The control panel of a laboratory shaker has one clear film over two displays and four keys. We need the layer that fixes this film to the case and keeps liquid out from under it.

Sizes are in mm from the film's centre, y up. The film is 77 × 48 with 5 mm corners and 0.125 thick. It lies in a recess of 77.6 × 48.6, 0.3 deep, and must end flush.

The displays' digit fields are 22.5 wide at (−17.5, 6) and 30 wide at (13.5, 6), with digits 9.3 high. The case is open behind them, 24 and 31.5 wide.

The key plungers are 3.5 across, at x ±8.75 and ±26.25, y −13. They touch the film and travel 0.25. The case has a 12 mm dish round each.

The panel is wiped with 70% ethanol daily. Quantity: 3,000 a year.

The recess leaves 0.3 − 0.125 = 0.175 mm, so I use a double-sided tape of that thickness in all: 0.075 mm of polyester with 0.05 mm of adhesive on each face. It follows the film's outline and bonds it all over, except where light or movement must pass.

The windows are 24 and 31.5 mm wide, which leaves 0.75 mm beside each digit field, and 13 mm high. A strip of 3.25 mm remains between them.

Each key gets an 11 mm hole, just inside the case's dish. The film is then free for 3.75 mm round the plunger, and a 0.25 mm press stretches it by only about 0.2%. Between the keys 6.5 mm of bonded width remains, and at least 5.5 mm to the outer edge, which keeps liquid out.

A steel-rule die cuts the outline and all six openings at one stroke. The shapes are plain, so the die is simple.

CAD program (build123d, mm):

```python
"""Overlay backing. A self-adhesive spacer: it bonds the overlay all over, but for its windows and under its keys."""

from build123d import *

OVERLAY = (77, 48)
OVERLAY_R = 5
BACKING = 0.175
KEYS, KEY_D = [(17.5 * (i - 1.5), -13) for i in range(4)], 11
DISPLAY_Y = 6
WINDOW_H = 13
WINDOW_R = 0.5
DISPLAYS = {3: (-17.5, 24), 4: (13.5, 31.5)}  # digits: middle and width of the window

with BuildPart() as backing:
    with BuildSketch():
        RectangleRounded(*OVERLAY, OVERLAY_R)
        for x, width in DISPLAYS.values():
            with Locations((x, DISPLAY_Y)):
                RectangleRounded(width, WINDOW_H, WINDOW_R, mode=Mode.SUBTRACT)
        with Locations(KEYS):
            Circle(KEY_D / 2, mode=Mode.SUBTRACT)
    extrude(amount=BACKING)

result = backing.part
```
